The bell joins the magnet ring of a drone's outrunner motor to its shaft. It should also move cooling air up through the windings, as there is no separate fan.

Datum: upper face of the shaft's flange, z up, in mm.
- Flange: 44 diameter with a 16 pilot. Four M5 propeller screws pass into it on a 31 circle, at 45°. Two M4 threads at x ±15.5 are free to hold the bell while the propeller is off.
- The propeller's flat hub stands at z 6. The ends of its two M8 blade bolts reach down to z 3.2, at a radius of 50.
- Magnet ring: 150 outside, 144 bore, top face at z −11. The magnets in its bore and the stator's core, 138 in diameter, reach up to z −19. Three 3 mm pins enter it radially at z −14.25, at 0, 120 and 240°.
- Windings reach z −14 and a radius of 66.
- Torque 36 N·m, speed up to 2,300 rpm.
- Rain and spray fall from above.
- 1,600 a year.

Magnets that run close to a stator need a seat true to the shaft, so the bell is turned from a 6061-T6 slug, with pilot bore and ring spigot concentric. The spigot enters the 144 mm bore by 6.5 mm; the ring is bonded there and pinned.

Cooling comes from the same piece. Fifteen radial ways, 20 mm wide, are milled through the rim. Above the ring each leaves an outlet 5.5 mm high, about 1,650 mm² in all. The metal between them acts as vanes, roughly 10 mm wide at the spigot, and the three pins go into vanes. The outlets face sideways under a closed, sloping roof, so rain doesn't fall straight in.

The web on the flange is 6 mm thick and is clamped by the propeller's screws. Two countersunk M4 holes keep the bell in place when those are out, and their heads lie below the propeller's seat.

The model, in CadQuery:

```python
"""Motor bell. The upper face of the shaft's flange, the brief's datum, lies at z 112 here."""

import math
import cadquery as cq

SIDES = (1, -1)
CLEAR = {3: 3.4, 4: 4.5, 5: 5.5, 6: 6.6, 8: 9.0}
PRESS = 0.02
STATOR_D = 138
AIR_GAP = 0.5
MAGNET_T = 2.5
CAN_D, CAN_Z, BELL_EDGE, BELL_TOP, BELL_WEB = 150, (56, 101), 109, 118, 6
FAN_WAYS, FAN_WAY_W, FAN_EYE, FAN_ROOF = 15, 20, 106, 106.5  # the bell is a radial fan that draws air up through the coils and throws it out over the can
CAN_BORE = STATOR_D + 2 * (AIR_GAP + MAGNET_T)
CAN_PINS = (0, 120, 240)
CAN_PIN_D = 3
SPIGOT_L = 6.5
FLANGE_D = 44
PILOT_D = 16
HUB_PCD = 31
HUB_SCREWS = [(HUB_PCD / 2 * math.cos(math.radians(a)), HUB_PCD / 2 * math.sin(math.radians(a))) for a in (45, 135, 225, 315)]
BELL_SCREWS, BELL_SINK = [(a * HUB_PCD / 2, 0) for a in SIDES], 9.2  # they keep the bell on while the propeller is off
HUB_R = 26


def top(z):
    return cq.Workplane("XY", origin=(0, 0, z))


def spun(profile):
    """A turned body from its half section (radius, z)."""
    return cq.Workplane("XZ").polyline(profile).close().revolve(360, (0, 0, 0), (0, 1, 0))


FLANGE_Z = BELL_TOP - BELL_WEB
SPIGOT_R, SPIGOT_Z = CAN_BORE / 2 - 0.02, CAN_Z[1] - SPIGOT_L
BELL_OUTSIDE = [(SPIGOT_R - 0.5, SPIGOT_Z), (SPIGOT_R, SPIGOT_Z + 0.5), (SPIGOT_R, CAN_Z[1]), (CAN_D / 2, CAN_Z[1]), (CAN_D / 2, BELL_EDGE - 1), (CAN_D / 2 - 1, BELL_EDGE), (HUB_R + 12, BELL_EDGE + 4), (HUB_R + 2, BELL_TOP)]
BELL_INSIDE = [(PILOT_D / 2, BELL_TOP), (PILOT_D / 2, FLANGE_Z + 0.5), (PILOT_D / 2 + 0.5, FLANGE_Z), (FLANGE_D / 2 + 2, FLANGE_Z), (HUB_R + 6, FLANGE_Z - 3), (FAN_EYE / 2, FAN_ROOF + 0.5),
               (FAN_EYE / 2, CAN_Z[1]), (SPIGOT_R - 3, CAN_Z[1]), (SPIGOT_R - 3, SPIGOT_Z)]
FAN_START, FAN_TURN = FAN_EYE / 2 - FAN_WAY_W / 2 - 2, 180 / FAN_WAYS  # the can's pins go into three of the vanes

fan_ways = cq.Sketch().parray(FAN_START + 25, FAN_TURN, 360, FAN_WAYS).rect(50, FAN_WAY_W).reset().clean()
can_pin = cq.Workplane("YZ", origin=(CAN_D / 2, 0, CAN_Z[1] - SPIGOT_L / 2)).circle((CAN_PIN_D - PRESS) / 2).extrude(-7)

bell = (
    spun(BELL_OUTSIDE + BELL_INSIDE)
    .cut(top(FAN_ROOF).placeSketch(fan_ways).extrude(SPIGOT_Z - FAN_ROOF))
    .cut(top(BELL_TOP).pushPoints(HUB_SCREWS).circle(CLEAR[5] / 2).extrude(-BELL_WEB))
    .copyWorkplane(top(BELL_TOP))
    .pushPoints(BELL_SCREWS)
    .cskHole(CLEAR[4], BELL_SINK, 90, BELL_WEB + 1)
)
for a in CAN_PINS:
    bell = bell.cut(can_pin.rotate((0, 0, 0), (0, 0, 1), a))

result = bell
```
